On a mower's wheel axle, 20 mm in diameter, two 6204 ball bearings sit against housing shoulders that are 40 mm apart. This part goes on the axle between their inner rings, whose flat faces end at 28.6 mm diameter, and must let the axle nut be pulled hard without squeezing the balls. I count on 50 N·m at the M16 nut, about 15 kN along the axle. It turns with the axle at 64 rpm behind the bearings' seals, though condensation gets in. 600 a year.

If this piece were shorter than the 40 mm between the housing's shoulders, the nut would load the balls sideways. Its length is therefore the one size that matters, and both ends are faced square in the lathe. The nut's 15 kN shortens it by 0.013 mm, so it is held to 40.02 to 40.07 mm over the zinc, and the housing's shoulders to 39.95 to 40.00: even under the nut, the spacer is never the shorter. The second bearing is pressed in by both its rings at once; a spacer too long, by 0.12 mm at most, then only keeps an outer ring that much off its shoulder.

The rest follows from the ring faces. A 27 mm outside stays under 28.6, clear of the seals, even with the bore's play all on one side, and a 21 mm bore slides over the axle without rubbing. That is a 3 mm wall, close to ordinary tube, so little is cut away.

The section is 226 mm². At 15 kN it carries 66 MPa, under a third of what mild steel S235 yields at. Its ends carry more, and they set the outside. The corner of a 6204's inner ring takes 1 to 1.5 mm, so the ring's flat face begins at 22 to 23 mm, and the spacer's ends at 26.4. They meet on at least 132 mm², at 114 MPa at most, and S235 yields at 235. With a 25 mm outside they would meet on only 88 to 52 mm², at 171 to 288 MPa: the ends could crush, and the length would be lost. Aluminium of that section would shorten three times as much under the nut. The outer edges are broken by 0.3 mm, and zinc keeps off the condensation. The model is 40.045 mm long, the middle of the spacer's limits.

CAD program (build123d, mm):

```python
"""Axle spacer. z runs along the axle, towards the wheel. AXLE_BEARING_X is where each bearing begins, so the spacer lies from z = -32 to 8, and SPACER_OVER beyond."""

import functools
from build123d import *

AXLE_BEARING_X = (-46, 8)
SPACER_D = 27  # bears on the rings' flat faces, outside their rounded corners
SPACER_BORE = 21
SPACER_OVER = 0.045  # longer than between the housing's shoulders: the middle of 0.02 to 0.07, over the zinc


def half_section(*points, edge=0.5):
    """The section of a turned piece from (diameter, z) points, anticlockwise. Square outside corners are broken by edge, or by a point's third value."""
    outline = []
    for before, here, after in zip(points[-1:] + points[:-1], points, points[1:] + points[:1]):
        a, p, b = (Vector(q[0] / 2, 0, q[1]) for q in (before, here, after))
        come, go, size = (p - a).normalized(), (b - p).normalized(), here[2] if len(here) > 2 else edge
        outline += [p - come * size, p + go * size] if size and p.X and come.cross(go).Y < -0.999 else [p]
    return Face(Wire.make_polygon(outline))


BEARINGS = {"6001": (12, 28, 8), "6002": (15, 32, 9), "6201": (12, 32, 10), "6202": (15, 35, 11), "6204": (20, 47, 14), "6901": (12, 24, 6), "32908": (40, 62, 15)}


@functools.cache
def make_axle_spacer():
    start, end = AXLE_BEARING_X[0] + BEARINGS["6204"][2], AXLE_BEARING_X[1] + SPACER_OVER
    with BuildPart() as spacer:
        revolve(half_section((SPACER_BORE, start, 0), (SPACER_D, start), (SPACER_D, end), (SPACER_BORE, end, 0), edge=0.3), Axis.Z)
    return spacer.part


result = make_axle_spacer()
```
